Lower shell of a ball launcher's body. It sweeps ±15° on a bush and carries 1.3 kg, leaning up to 12° (0.48 N·m). Datum: centre axis, table z = 0, front -y.

- Bush: flange 54 mm, top z = 72; sleeve 26 mm, to z = 101.6; 3 mm pegs at x = ±21. A 58 mm flange turns below it.
- Upper shell: rim r = 95, z = 127; six 2.9 mm screws from below, r = 85.5, every 60° from the front.
- Launch frame: screws at x = ±38, y = -14 and 44, z = 110.
- Gearmotor: seat z = 75; screws (36.6, -32.0), (48.9, -44.4).
- Crank wheel: bore 8.75 mm, axis (0, -42.5), z = 88 to 97.4; 54 N sideways when stalled.
- Rear, y = 84, z = 107: switch cut-out 19.3 x 13 at x = 25; socket hole 8.2 at x = -25.
- Infrared receiver, 6.4 x 3.4 mm: back y = -88.2, foot z = 130.5.

Clear the 50 mm high base when tilted. 20,000 a year.

Nearly everything here stands on one floor, so I mould shell, bearing seat and pillars in one piece of ABS, with 2.4 mm walls.

The bush sits in a sleeve 30.4 mm across, braced by four gussets, because the leaning body loads it sideways. A 62 mm recess underneath clears the turning flange.

The crank runs on a post moulded on a 12.4 mm pillar. Four ribs brace the pillar against the 54 N of a stalled crank. The pillar is cored from below, as are the four frame pillars, to keep thick plastic from sinking.

The six screws sit in 6.4 mm wells that open downward, so they are driven from below and stay out of sight. Switch and socket each have a bay with a nearly upright wall at the rear. Both holes face the same way, and one slide in the mould forms them.

The receiver drops into a nest on the front screw well. Two slotted ribs on the wall grip its thin leads and keep them off the crank. A lead is 0.9 mm thick, so the slots narrow from 0.85 mm at the mouth to 0.69 mm at the floor. Slots 1.4 mm wide at the mouth, with 3° of draft, would still be 0.93 mm wide at the floor and grip nothing.

The model, in CadQuery:

```python
"""Bowl."""

import math
import cadquery as cq

RIB = 1.3
DRAFT = 1.0
FINE_DRAFT = 0.6
FREE_DRAFT = 3.0
COVE, BOSS_COVE, ROOT_COVE = 1.1, 0.7, 0.5  # radii of inside corners: between two walls, round a boss and along a rib
PILOT_D, CLEAR_D, BOSS_D = 2.3, 3.2, 6.0
PEG_HOLE_D = 3.2
FIT = 0.25
NECK_TOP = 70.5
THRUST_THICK = 1.5
POST_TOP = 102
END_FLOAT = 0.4
BUSH_D, BUSH_PEG_R, BUSH_COVE, SEAT_D = 26, 21, 0.9, 62
SEAT_Z, SLEEVE_TOP = NECK_TOP + THRUST_THICK, POST_TOP - END_FLOAT
CRANK_DISTANCE = 42.5
CRANK_SHOULDER = 88
CRANK_HUB_TOP = 97.4
CRANK_JOURNAL_D = 8.4
CRANK_PILLAR_D = 12.4
MODULE = 0.8
PINION_TEETH = 15
CRANK_TEETH = 60
GEARBOX_THICK = 18.8
GEARBOX_HOLES = ((20.6, 8.75), (20.6, -8.75))
SWEEP_MOTOR_SEAT, SWEEP_PINION_BEARING, SWEEP_MOTOR_HEADING = 75, -20, 45
BOWL_BOTTOM = 64
BAND_Z = 123
BOWL_TOP = 127
BELLY_R = 95
BAND_R = 93.9
BOWL_WALL = 2.4
BOWL_LINE = ((0, BOWL_BOTTOM, 0), (72, BOWL_BOTTOM, 30), (93.2, 90, 55), (BELLY_R + 0.2, BOWL_TOP, 0))
WELL_R, WELL_COUNT, WELL_D, WELL_SEAT, SOCKET_TOP = 85.5, 6, 6.4, 2.5, 130.5
EYE_WIDTH = 9
RECEIVER_BACK = 88.2
RECEIVER_WIDTH, RECEIVER_DEPTH, NEST_TOP, NEST_FRONT, NEST_RIB_X, NEST_RIB_BACK = 6.4, 3.4, 132, 89.7, 2.3, 91.1  # the nest that takes a VS1838B
CLIP_ANGLES, CLIP_R, CLIP_TOP, CLIP_DEPTH = (-72, -48), 89.5, 126, 4.5  # slotted ribs that grip the receiver's leads
BAY_X, BAY_WIDTH, BAY_Y, BAY_TOP, INLET_Z = 25, 27, 84, 118, 107  # bays for switch and socket
SWITCH_CUTOUT, JACK_HOLE_D = (19.3, 13), 8.2  # KCD1 rocker switch and 5.5 x 2.1 panel socket
FOOT_Z = 110
FOOT_X = 38
FOOT_YS = (-14, 44)


def polar(radius, angle, about=(0, 0)):
    return about[0] + radius * math.cos(math.radians(angle)), about[1] + radius * math.sin(math.radians(angle))


def lean(length, draft=DRAFT):
    """How far a drafted face moves sideways over that length."""
    return abs(length) * math.tan(math.radians(draft))


CRANK = (0, -CRANK_DISTANCE)
WELLS = [polar(WELL_R, k * 360 / WELL_COUNT - 90) for k in range(WELL_COUNT)]
FEET = [(side * FOOT_X, y) for side in (-1, 1) for y in FOOT_YS]
SWEEP_PINION = polar(MODULE * (PINION_TEETH + CRANK_TEETH) / 2, SWEEP_PINION_BEARING, CRANK)
SWEEP_MOTOR = cq.Location((*SWEEP_PINION, SWEEP_MOTOR_SEAT + GEARBOX_THICK), (0, 0, 1), SWEEP_MOTOR_HEADING)


def spot(place, *point):
    """A point of a placed piece, in the product's frame."""
    return (place * cq.Location(point)).toTuple()[0]


def outline(corners, plane="XY"):
    """A closed wire through corners (u, v) or (u, v, corner radius)."""
    path = cq.Workplane(plane)
    draw = path.moveTo
    for before, (u, v, *radius), after in zip([corners[-1], *corners], corners, [*corners[1:], corners[0]]):
        if any(radius):
            corner = cq.Vector(u, v)
            back, on = [(cq.Vector(*end[:2]) - corner).normalized() for end in (before, after)]
            half = back.getAngle(on) / 2
            start, stop = [corner + way * (radius[0] / math.tan(half)) for way in (back, on)]
            middle = corner + (back + on).normalized() * (radius[0] / math.sin(half) - radius[0])
            path = draw(start.x, start.y).threePointArc((middle.x, middle.y), (stop.x, stop.y))
        else:
            path = draw(u, v)
        draw = path.lineTo
    return path.close()


def oblong(width, length, radius=0, at=(0, 0)):
    return outline([(at[0] + i * width / 2, at[1] + j * length / 2, radius) for i, j in ((-1, -1), (1, -1), (1, 1), (-1, 1))])


def turned(corners):
    """A solid of revolution about z from its half section."""
    return outline(corners, "XZ").revolve(360, (0, 0, 0), (0, 1, 0))


def tapered(sketch, wide, narrow, draft=DRAFT):
    """A sketch drawn from the height where it is widest to the other, with draft."""
    return sketch.extrude(narrow - wide, taper=draft).translate((0, 0, wide))


def placed(part, places):
    """Copies of a part at points or locations."""
    return cq.Workplane().pushPoints(places).eachpoint(lambda place: part.val().moved(place))


def posts(places, root, tip, diameter, draft=FINE_DRAFT, edge=0):
    """Bosses or core pins along z: the diameter holds at the tip, whose edge may be round, and grows toward the root."""
    post = turned(((0, root), (diameter / 2 + lean(tip - root, draft), root), (diameter / 2, tip, edge), (0, tip)))
    return placed(post, places)


def pins(places, start, end, diameter):
    """Straight pins or pin holes along z."""
    return posts(places, start, end, diameter, 0)


def pilots(places, mouth, depth):
    """Cored holes for tapping screws, with a lead-in; a negative depth runs down."""
    way, r = math.copysign(1, depth), PILOT_D / 2
    hole = turned(((0, mouth), (r + 0.4, mouth), (r, mouth + 0.6 * way), (r - lean(depth, FINE_DRAFT), mouth + depth), (0, mouth + depth)))
    return placed(hole, places)


def spokes(angles, inner, outer, root, tip, thick=RIB, about=(0, 0)):
    """Radial ribs about an axis along z."""
    rib = tapered(oblong(outer - inner, thick + 2 * lean(tip - root, FINE_DRAFT), at=((inner + outer) / 2, 0)), root, tip, FINE_DRAFT)
    return placed(rib, [cq.Location((*about, 0), (0, 0, 1), angle) for angle in angles])


def touches(point, shape):
    return cq.Vertex.makeVertex(*point.toTuple()).distance(shape) < 0.01


def join(body, feature, cove, crests=()):
    """A body with a feature added and its sharp inside corners rounded, but for those across ribs' crests at the given heights."""
    joined = body.union(feature)
    old = {edge.hashCode() for edge in body.edges().vals()}
    sides = {}
    for face in joined.faces().vals():
        for edge in face.Edges():
            sides.setdefault(edge.hashCode(), []).append((edge, face))
    corners = []
    for (edge, face), (_, other) in (pair for key, pair in sides.items() if len(pair) == 2 and key not in old):
        if any(all(abs(edge.positionAt(t).z - z) < 0.01 for t in (0, 0.5, 1)) for z in crests):
            continue
        middle = edge.positionAt(0.5)
        normal, other_normal = face.normalAt(middle), other.normalAt(middle)
        if normal.cross(other_normal).Length > 0.1:
            # at an inside corner the other face rises on the outer side of this one
            rise = (normal - other_normal * normal.dot(other_normal)).normalized()
            if touches(middle + rise * 0.02, other):
                corners.append(edge)
    return joined.newObject(corners).fillet(cove)


def skin(depth=0.0, past=0.0):
    """The solid inside the bowl's outline, or inside a surface that lies depth under it; past lengthens its open end."""
    ways = [cq.Vector(b[0] - a[0], b[1] - a[1]).normalized() for a, b in zip(BOWL_LINE, BOWL_LINE[1:])]
    corners = [(0, BOWL_BOTTOM + depth)]
    for (r, z, radius), before, after in zip(BOWL_LINE[1:], ways, ways[1:]):
        inward = cq.Vector(-before.y - after.y, before.x + after.x) * (depth / (1 + before.dot(after)))
        corners.append((r + inward.x, z + inward.y, radius - depth))
    (r, z, _), way = BOWL_LINE[-1], ways[-1]
    corners.append((r + (past * way.x - depth) / way.y, z + past))
    return turned([*corners, (0, z + past)])


def bowl_body(depth=0.0):
    """The bowl as one solid with its seat and its two bays, or the surface that lies depth under it."""
    solid = (
        skin(depth, 5 * bool(depth))
        .cut(posts([(0, 0)], BOWL_BOTTOM - 1, SEAT_Z + depth, SEAT_D + 2 * depth, FREE_DRAFT, COVE + depth))
        .faces("<Z").edges(cq.selectors.RadiusNthSelector(0)).fillet(COVE + BOWL_WALL - depth)
    )
    grown = depth + lean(INLET_Z - BOWL_BOTTOM)
    bay = tapered(oblong(BAY_WIDTH + 2 * grown, 30 + 2 * grown, 2.5 + depth, (0, BAY_Y + 15)), BOWL_BOTTOM, BAY_TOP + depth)
    bay = bay.faces(">Z").edges().fillet(COVE + depth)
    bays = placed(bay, [(-BAY_X, 0), (BAY_X, 0)])
    body = solid.cut(bays)
    if depth == BOWL_WALL:
        shell = solid.shells().val()
        rims = [
            edge for edge in body.edges().vals()
            if touches(edge.positionAt(0.5), shell) and any(touches(edge.positionAt(0.5), room) for room in bays.vals())
        ]
        body = body.newObject(rims).fillet(COVE)
    return body


def inlet_holes(reach=BELLY_R + 5):
    """Holes for the switch and the supply socket, along y."""
    return (
        cq.Workplane("XZ").workplane(offset=-reach)
        .moveTo(BAY_X, INLET_Z).rect(*SWITCH_CUTOUT)
        .moveTo(-BAY_X, INLET_Z).circle(JACK_HOLE_D / 2)
        .extrude(reach - BAY_Y + BOWL_WALL + 0.5)
    )


motor_screws = [spot(SWEEP_MOTOR, x, y, 0)[:2] for x, y in GEARBOX_HOLES]
step, gusset_top, brace_top, tie_top = FOOT_Z - 10, SEAT_Z + 12, CRANK_SHOULDER - 4, BAND_Z - 1
mid_wall = bowl_body(BOWL_WALL / 2)  # bosses and ribs end inside the wall

grown = lean(NEST_TOP - BOWL_BOTTOM, FINE_DRAFT)
pillars = (
    tapered(oblong(WELL_D + 2.8 + 2 * grown, 2 * (NEST_FRONT - WELL_R + grown), 1 + grown, WELLS[0]), BOWL_BOTTOM, NEST_TOP, FINE_DRAFT)
    .union(posts([CRANK], BOWL_BOTTOM, CRANK_SHOULDER, CRANK_PILLAR_D))
    .union(posts(motor_screws, BOWL_BOTTOM, SWEEP_MOTOR_SEAT, BOSS_D))
    .intersect(mid_wall)
)

ribbing = (
    posts([CRANK], CRANK_SHOULDER, CRANK_HUB_TOP + 0.4, CRANK_JOURNAL_D - 0.1)
    .union(posts(WELLS[1:], BOWL_BOTTOM, SOCKET_TOP, WELL_D + 3.2))
    .union(spokes([k * 360 / WELL_COUNT - 90 for k in range(1, WELL_COUNT)], WELL_R, BELLY_R + 1, 85, tie_top))
    .union(spokes(CLIP_ANGLES, CLIP_R - 3, BELLY_R + 1, 80, CLIP_TOP, RIB - 0.3))
    .union(posts(FEET, BOWL_BOTTOM, step, 9))
    .union(posts(FEET, step, FOOT_Z, BOSS_D + 0.4))
    .union(posts([spot(SWEEP_MOTOR, -3, 0, 0)[:2]], BOWL_BOTTOM, SWEEP_MOTOR_SEAT, 3))
    .union(spokes((65, 115), CRANK_PILLAR_D / 2 - 1, 17, BOWL_BOTTOM, brace_top, about=CRANK))
    .union(spokes((225, 315), CRANK_PILLAR_D / 2 - 1, 14, BOWL_BOTTOM, brace_top, about=CRANK))
    .union(spokes(range(45, 360, 90), BUSH_D / 2, SEAT_D / 2 - 2, SEAT_Z, gusset_top))
    .intersect(mid_wall)
)

left_rib, right_rib = [
    tapered(oblong(RIB + 0.7, 3.4, at=(x, -NEST_RIB_BACK - 1.3)), 95, NEST_TOP, FINE_DRAFT) for x in (-NEST_RIB_X, NEST_RIB_X)
]
nest_ribs = left_rib.union(right_rib).intersect(skin(BOWL_WALL / 2, 5))

bowl = bowl_body().cut(bowl_body(BOWL_WALL))
bowl = join(bowl, posts([(0, 0)], SEAT_Z, SLEEVE_TOP, BUSH_D + 4.4), COVE)
bowl = join(bowl, pillars, BOSS_COVE)
bowl = join(bowl, ribbing, ROOT_COVE, crests=(gusset_top, brace_top, tie_top, CLIP_TOP))
bowl = bowl.union(nest_ribs)
bowl = bowl.cut(turned(((BAND_R, BAND_Z, ROOT_COVE), (BELLY_R + 2, BAND_Z), (BELLY_R + 2, BOWL_TOP + 1), (BAND_R - lean(5), BOWL_TOP + 1))))
bowl = bowl.union(tapered(oblong(EYE_WIDTH - 0.6, 1.1, at=(0, 0.7 - BAND_R)), BOWL_TOP - 0.5, SOCKET_TOP, FINE_DRAFT))  # the sill under the receiver
nest = oblong(RECEIVER_WIDTH + FIT + 0.2, RECEIVER_DEPTH + FIT + 0.2, at=(0, -RECEIVER_BACK - RECEIVER_DEPTH / 2))
bowl = bowl.cut(tapered(nest, NEST_TOP, SOCKET_TOP, FREE_DRAFT))
slot = tapered(oblong(0.85, 4, at=(CLIP_R, 0)), CLIP_TOP, CLIP_TOP - CLIP_DEPTH)  # narrower all the way down than a lead, which is 0.9 thick
bowl = bowl.cut(placed(slot, [cq.Location((0, 0, 0), (0, 0, 1), angle) for angle in CLIP_ANGLES]))

bowl = (
    bowl
    .cut(posts(WELLS, BOWL_BOTTOM, BOWL_TOP - WELL_SEAT, WELL_D, edge=ROOT_COVE - 0.1))
    .cut(pins(WELLS, BAND_Z, BOWL_TOP, CLEAR_D))
    .cut(posts(WELLS, NEST_TOP, BOWL_TOP, BOSS_D + 0.2, FREE_DRAFT, ROOT_COVE - 0.2))
    .cut(posts(FEET, BOWL_BOTTOM - 1, step - 2, 5.2, edge=COVE))
    .cut(pilots(FEET, FOOT_Z, -12))
    .cut(posts([CRANK], BOWL_BOTTOM - 1, CRANK_SHOULDER - 2, CRANK_PILLAR_D - 2 * BOWL_WALL, edge=COVE))
    .cut(pilots([CRANK], CRANK_HUB_TOP + 0.4, -12))
    .cut(pilots(motor_screws, SWEEP_MOTOR_SEAT, -7.6))
)

bore_mouth = cq.selectors.BoxSelector(
    (-BUSH_D / 2 - 1, -BUSH_D / 2 - 1, SEAT_Z - 0.1), (BUSH_D / 2 + 1, BUSH_D / 2 + 1, SEAT_Z + 0.1), boundingbox=True
)
peg_mouths = cq.selectors.BoxSelector(
    (-BUSH_PEG_R - 2, -2, SEAT_Z - 0.1), (BUSH_PEG_R + 2, 2, SEAT_Z + 0.1), boundingbox=True
)
bowl = bowl.cut(posts([(0, 0)], SEAT_Z, SLEEVE_TOP, BUSH_D + FIT))
bowl = bowl.edges(bore_mouth).fillet(2 * BUSH_COVE)  # leads the bush in, and clears the cove at its flange
bowl = bowl.cut(pins([(-BUSH_PEG_R, 0), (BUSH_PEG_R, 0)], SEAT_Z, SEAT_Z + BOWL_WALL, PEG_HOLE_D + 0.1))
bowl = bowl.edges(peg_mouths).chamfer(ROOT_COVE)  # clears the coves at the pegs
bowl = bowl.cut(inlet_holes())

result = bowl
```
